Design the left middle panel of an unmanned helicopter's body. Datum: ground under the mast, x forward, y left, z up.

- Its outside runs flush into the nose and tail panels. The body's half width is 161 at z 497 (x -320), 185 at z 438 (x 0) and 172 at z 381 (x 270). The back lies at z 623 to 634, with a hump to z 669 round the mast.
- Front seam, in x and z: (6, 700), (-32, 492), (262, 355), (284, 270). Rear seam: (-248, 700), (-462, 412), (-364, 270). Corners are rounded 40.
- It meets the right panel at y 0 and ends at z 305, round the floor.
- Above z 659, x -60 to 60 stays open for the controls and cooling air.
- M4 nuts wait under the back, 9 mm from the middle, at x -270, -158, -132 and -104. A lug takes a 2.9 mm screw at x -362, z 328. A lamp's 8 mm stem enters at x -66, z 470.
- Strips glued inside along both seams take the screws of the nose and tail panels; nothing else holds the nose. Lugs glued inside at x -362 and 200 are screwed to the floor.

Loads are air and handling, outdoors. 40 a year; tooling under 1,500 euros.

A panel some 730 mm long, at 40 a year and with 1,500 euros for tooling, rules out an injection mould. I draw it from ASA sheet, which stands sunlight, over one simple tool, and trim it on a router. The wall is 1.5 mm, since it carries only air and handling loads: its own, and those that the light nose and tail panels pass on through the glued strips.

The tool must release sideways. The back would otherwise lie parallel to that pull, so it falls away from the middle at 4 degrees.

The router cuts both seams 0.2 mm short of their lines. With the same on the neighbours, that leaves an even 0.4 mm gap, which hides small differences between drawn panels. It also cuts the lower edge at z 305 and the notch at the mast, with 8.5 mm corners.

Holes are drilled square to the skin: four of 4.5 mm for the M4 screws along the back, one of 3.4 mm for the lug's screw and one of 8.2 mm for the lamp's stem.

CAD program (build123d, mm):

```python
"""Left centre shell."""

import functools
import math
from bisect import bisect
from build123d import *

CLEAR = {3: 3.4, 4: 4.5, 5: 5.5, 6: 6.6}  # ISO 273 medium
WALL = 1.5
SEAM_GAP = 0.4
BOND = 0.08
DRAFT = 4
SKIRT_Z = 305  # the shells end here, round the floor plate
HULL = [  # x, height of the back, height and half width of the crease, half widths of waist, flank and belly, height of the belly, fullness
    (-1720, 584, 557, 18, 16, 14, 10, 540, 2.0),
    (-1640, 584, 551, 32, 30, 27, 21, 506, 2.0),
    (-1560, 583, 548, 36, 34, 31, 26, 493, 1.9),
    (-1150, 583, 544, 41, 38, 35, 29, 490, 1.7),
    (-900, 584, 540, 48, 43, 39, 31, 487, 1.5),
    (-800, 587, 537, 55, 48, 44, 35, 474, 1.5),
    (-700, 591, 532, 68, 60, 57, 47, 437, 1.5),
    (-600, 598, 525, 87, 78, 80, 66, 390, 1.6),
    (-500, 607, 517, 114, 106, 119, 96, 342, 1.7),
    (-410, 615, 508, 142, 134, 163, 128, 294, 1.8),
    (-320, 623, 497, 161, 148, 175, 136, 281, 1.9),
    (-170, 634, 469, 177, 160, 178, 138, 279, 2.0),
    (0, 634, 438, 185, 168, 174, 132, 279, 2.1),
    (130, 625, 412, 185, 173, 166, 126, 280, 2.1),
    (270, 591, 381, 172, 164, 153, 116, 283, 2.1),
    (420, 538, 364, 142, 136, 126, 96, 283, 2.1),
    (550, 473, 355, 99, 94, 86, 66, 285, 2.1),
    (630, 426, 354, 63, 58, 52, 40, 299, 2.0),
    (680, 393, 357, 36, 32, 27, 19, 323, 2.0),
    (716, 371, 362, 10, 9, 8, 5, 352, 2.0),
]
PYLON = [(-204, 0, 28), (-190, 8, 31), (-176, 30, 36), (-160, 35, 44), (-120, 34, 55), (-40, 34, 63), (40, 36, 63),
         (90, 39, 54), (120, 38, 46), (160, 25, 42), (215, 9, 40), (280, 0, 40)]  # x, rise over the back, half width
STATIONS = [-1720, -1690, -1660, -1630, -1595, -1555, *range(-1500, -960, 70), *range(-950, -560, 40), *range(-560, -259, 30),
            -240, -224, -212, *range(-204, -150, 7), -146, -134, -118, -98, *range(-75, 330, 25), *range(350, 640, 30), 645, 665, 682, 696, 707, 716]
NOSE_SEAM = [(6, 700), (-32, 492), (262, 355), (284, 270)]  # x, z
REAR_SEAM = [(-248, 700), (-462, 412), (-364, 270)]
SEAM_RADIUS = 40
MAST_OPENING, NOTCH_RADIUS = [(-60, 700), (-60, 659), (60, 659), (60, 700)], 8.5
SEAM_SCREW_Y = 9
SPINE_SCREWS_X = (-270, -158, -132, -104)
SKIRT_SCREW, LAMP_AT = (-362, 328), (-66, 470)
UNDER = (Align.CENTER, Align.CENTER, Align.MAX)


def facing(point, way):
    """A place whose z points along way: out of a hole, or toward a screw's head."""
    return Location(Plane(Vector(point), z_dir=Vector(way)))


def polar(radius, angle, z=0):
    return Vector(radius * math.cos(math.radians(angle)), radius * math.sin(math.radians(angle)), z)


def holes(places, d, depth):
    with Locations(*places):
        Cylinder(d / 2, depth, align=UNDER, mode=Mode.SUBTRACT)


def outline(points, radius=0):
    """A polygon with rounded corners; a third number at a point is that corner's own radius."""
    turn = sum(a[0] * b[1] - b[0] * a[1] for a, b in zip(points, points[1:] + points[:1]))
    with BuildSketch() as sketch:
        Polygon(*[p[:2] for p in (points if turn > 0 else points[::-1])], align=None)
        for p in points:
            if r := p[2] if len(p) > 2 else radius:
                fillet(sketch.vertices().sort_by_distance((p[0], p[1], 0))[0], r)
    return sketch.sketch


def prism(plane, sketch, length, mode=Mode.ADD):
    extrude(plane * sketch, length, mode=mode)


def between(rows, x):
    """The row at x, on curves that pass through the given rows and never overshoot them."""
    x = min(max(x, rows[0][0]), rows[-1][0])
    k = min(bisect([r[0] for r in rows], x), len(rows) - 1) - 1
    rate = lambda i: [(b - a) / (rows[i + 1][0] - rows[i][0]) for a, b in zip(rows[i], rows[i + 1])]
    slope = lambda i: [2 * p * q / (p + q) if p * q > 0 else 0 for p, q in zip(rate(max(i - 1, 0)), rate(min(i, len(rows) - 2)))]
    h = rows[k + 1][0] - rows[k][0]
    t = (x - rows[k][0]) / h
    return [(1 + 2 * t) * (1 - t) ** 2 * a + t * (1 - t) ** 2 * h * p + t * t * (3 - 2 * t) * b + t * t * (t - 1) * h * q
            for a, b, p, q in zip(rows[k], rows[k + 1], slope(k), slope(k + 1))][1:]


def hull_points(x):
    """Control points (y, z) of the left half's section: over pylon and back to the crease, then by waist and flank to the belly."""
    back, crease, wide, waist, flank, bilge, belly, full = between(HULL, x)
    rise, pylon = between(PYLON, x)
    pylon, lean, high, low = min(pylon, 0.34 * wide), math.tan(math.radians(DRAFT)), back - crease, crease - belly
    roof = lambda y: crease + (high - lean * y) * (1 - (y / wide) ** full) ** 0.8
    cap = lambda y, share: (y, roof(y) + share * (rise + (back - lean * y - roof(y)) * min(1, rise / 30)))
    foot = 1.2 * pylon
    upper = [cap(0, 1), cap(0.5 * pylon, 1), cap(0.85 * pylon, 1), cap(1.02 * pylon, 0.95), cap(1.08 * pylon, 0.4)]
    upper += [cap(foot + (wide - foot) * share, 0) for share in (0, 0.18, 0.45, 0.72, 0.9)]
    corner, under = Vector(wide, crease), (waist, crease - 0.28 * low)
    beside = lambda p: tuple(corner + (Vector(p) - corner) * min(0.5, 9 / (Vector(p) - corner).length))[:2]
    lower = [under, (flank, crease - 0.55 * low), ((2 * flank + bilge) / 3, crease - 0.8 * low)]
    return upper + [beside(upper[-1]), (wide, crease), beside(under)] + lower + [(bilge * s, belly + lean * bilge * s) for s in (1, 0.75, 0.35, 0)]


def hull_curve(x, inset, count=None, side=1):
    """The section at x of a surface that lies inset under the skin; count keeps only so many control points from the top."""
    here, ahead, behind, points = hull_points(x), hull_points(x + 2), hull_points(x - 2), []
    step = min(x + 2, HULL[-1][0]) - max(x - 2, HULL[0][0])
    for k, (y, z) in enumerate(here):
        near = [Vector(p) for p in here[max(k - 1, 0):k + 2]]
        legs = [(b - a).normalized() for a, b in zip(near, near[1:])]
        along = (legs[0] + legs[-1]).normalized()
        out = Vector(-along.Y, along.X)
        move = inset * math.hypot(1, out.dot(Vector(ahead[k]) - Vector(behind[k])) / step) / along.dot(legs[0]) ** 0.5
        points.append((x, side * (y - out.X * move) if y else 0, z - out.Y * move))
    points = points[:count]
    spans = len(points) - 3
    return Edge.make_bspline(points, [0] * 3 + list(range(spans + 1)) + [spans] * 3, 3)


def stations(x0, x1):
    return STATIONS[max(bisect(STATIONS, x0) - 3, 0):bisect(STATIONS, x1) + 2]


def closed(*edges):
    """A wire from curves that run the same way, with straight lines across their ends."""
    first, last = edges[0], edges[-1]
    if len(edges) == 1:
        return Wire([first, Edge.make_line(first @ 1, first @ 0)])
    return Wire([first, Edge.make_line(first @ 1, last @ 1), last, Edge.make_line(last @ 0, first @ 0)])


@functools.cache
def skin(x0, x1, inset=0, wall=WALL):
    """A left half shell of one wall, from a little behind x0 to a little ahead of x1."""
    return Solid.make_loft([closed(hull_curve(x, inset), hull_curve(x, inset + wall)) for x in stations(x0, x1)])


CENTRE_SPAN = (-490, 310)


@functools.cache
def seat_on(start, ray, inset, side, reach):
    """The place square to the skin, where a ray meets it, at which a flat head of radius reach bears on the surface inset under it; from inside, if reach is negative."""
    x = start[0]
    outer, bearing = [Shell.make_loft([Wire([hull_curve(s, depth)]) for s in stations(x - 40, x + 40)]).faces()[0] for depth in (0, inset)]
    hit = lambda face, point, way: min((p for p, _ in face.find_intersection_points(Axis(point, way))), key=lambda p: (p - Vector(point)).length)
    point = hit(outer, start, ray)
    way = outer.normal_at(point)
    way *= -math.copysign(1, way.dot(Vector(ray)))
    rim = [(facing(point, way) * Pos(polar(r, a))).position for r in (reach, 0.6 * reach) for a in range(0, 360, 45)]
    point += way * (max if reach > 0 else min)((hit(bearing, p, way) - point).dot(way) for p in rim)
    return facing((point.X, side * point.Y, point.Z), (way.X, side * way.Y, way.Z))


def on_skin(x, z, inset=0, side=1, reach=3.8):
    return seat_on((x, 250, z), (0, -1, 0), inset, side, reach)


def on_seam(x, up, inset=0, side=1, reach=3.8):
    """Beside the middle seam: on the back if up is 1, on the keel if it is -1."""
    return seat_on((x, SEAM_SCREW_Y, (1 + up) * 400), (0, 0, -up), inset, side, reach)


def beyond(seam, x, grow):
    """In side view, all that lies on the side of a seam toward x, grown across it."""
    with BuildSketch() as sketch:
        add(outline([seam[0], *[(*p, SEAM_RADIUS) for p in seam[1:-1]], seam[-1], (x, seam[-1][1]), (x, seam[0][1])]))
        offset(amount=grow)
    return sketch.sketch


def side_view(keep, *cuts):
    """What a shell keeps, seen from the side."""
    with BuildSketch() as view:
        add(keep)
        for cut in (outline([(-900, 200), (900, 200), (900, SKIRT_Z), (-900, SKIRT_Z)]), *cuts):
            add(cut, mode=Mode.SUBTRACT)
    return view.sketch


def centre_view():
    whole = outline([(CENTRE_SPAN[0], 280), (CENTRE_SPAN[1], 280), (CENTRE_SPAN[1], 690), (CENTRE_SPAN[0], 690)])
    return side_view(whole, beyond(NOSE_SEAM, 800, SEAM_GAP / 2), beyond(REAR_SEAM, -800, SEAM_GAP / 2), outline(MAST_OPENING, NOTCH_RADIUS))


bodies = skin(*CENTRE_SPAN)
view = centre_view()
drilled = {CLEAR[3]: [SKIRT_SCREW], 8.2: [LAMP_AT]}
seam = {CLEAR[4]: [(x, 1) for x in SPINE_SCREWS_X]}

with BuildPart() as shell:
    add(bodies)
    prism(Plane.XZ.offset(-250), view, 250 - BOND, Mode.INTERSECT)
    for place, sizes in ((on_skin, drilled), (on_seam, seam or {})):
        for d, spots in sizes.items():
            holes([place(*spot) * Pos(0, 0, 5) for spot in spots], d, 12)

result = shell.part
```
